We need a removable cover for the service opening in a drone's flat belly. The circuit boards come out through it.

Positions are in mm from the aircraft's centre, nose at −y. The opening is 96 × 156, centred on (0, 8), in a 1.5 mm plastic skin. M3 threads sit in that skin at (±54; −58, 74). The camera's lead passes through at (0, 62) in a rubber grommet for a 14 mm hole and a 1.5 mm panel. The cover lies against the outside of the skin. The camera's mounting rails begin at x = ±62, and the landing gear's clamps at y = ±90.5.

The boards above need cooling air, and any rain that gets in must drain, but fingers must stay out. The cover carries nothing but itself. It is seen from below and matches a painted hull. 200 a year.

With no load to carry, the cover can be a flat sheet of the hull's kind: 1.5 mm ABS, cut on a CNC router and painted. A laser won't do: it melts the edges of ABS and drives off hydrogen cyanide. That thickness also suits the grommet.

It measures 120 × 164 mm, with 8 mm corners. It overlaps the opening by 12 mm at the sides, where the screws need land, and by 4 mm at the ends. That leaves 2 mm to the rails and 0.5 mm to the rear clamps, which is tight but enough for a piece held by four screws in 3.4 mm holes.

Ten slots of 30 × 4 mm, in two rows, let air in and water out. Together they open about 1,170 mm², and at 4 mm wide they keep fingers off the boards. A 14 mm hole takes the lead's grommet.

The part in CadQuery (millimetres):

```python
"""Belly cover."""

import cadquery as cq

CLEAR = {3: 3.4, 4: 4.5}  # clearance holes
LEAD_GROMMET = 14  # passes the plug or lug of its lead
SHELL = 1.5
SERVICE_COVER = (120, 164)
SERVICE_Y = 8
SERVICE_CORNER = 8
SERVICE_SCREWS = [(x, SERVICE_Y + y) for x in (54, -54) for y in (-66, 66)]
VENT_L, VENT_W = 30, 4
VENTS = [(x, y) for x in (-16, -8, 0, 8, 16) for y in (-50, 24)]  # they also drain the hull
PAYLOAD_LEAD_AT = (0, 62)

cover = (
    cq.Workplane("XY")
    .center(0, SERVICE_Y)
    .rect(*SERVICE_COVER)
    .extrude(SHELL)
    .edges("|Z")
    .fillet(SERVICE_CORNER)
    .faces(">Z")
    .workplane(origin=(0, 0, SHELL))
    .pushPoints(SERVICE_SCREWS)
    .hole(CLEAR[3])
    .pushPoints([PAYLOAD_LEAD_AT])
    .hole(LEAD_GROMMET)
    .pushPoints(VENTS)
    .slot2D(VENT_L, VENT_W, 90)
    .cutThruAll()
)

result = cover
```
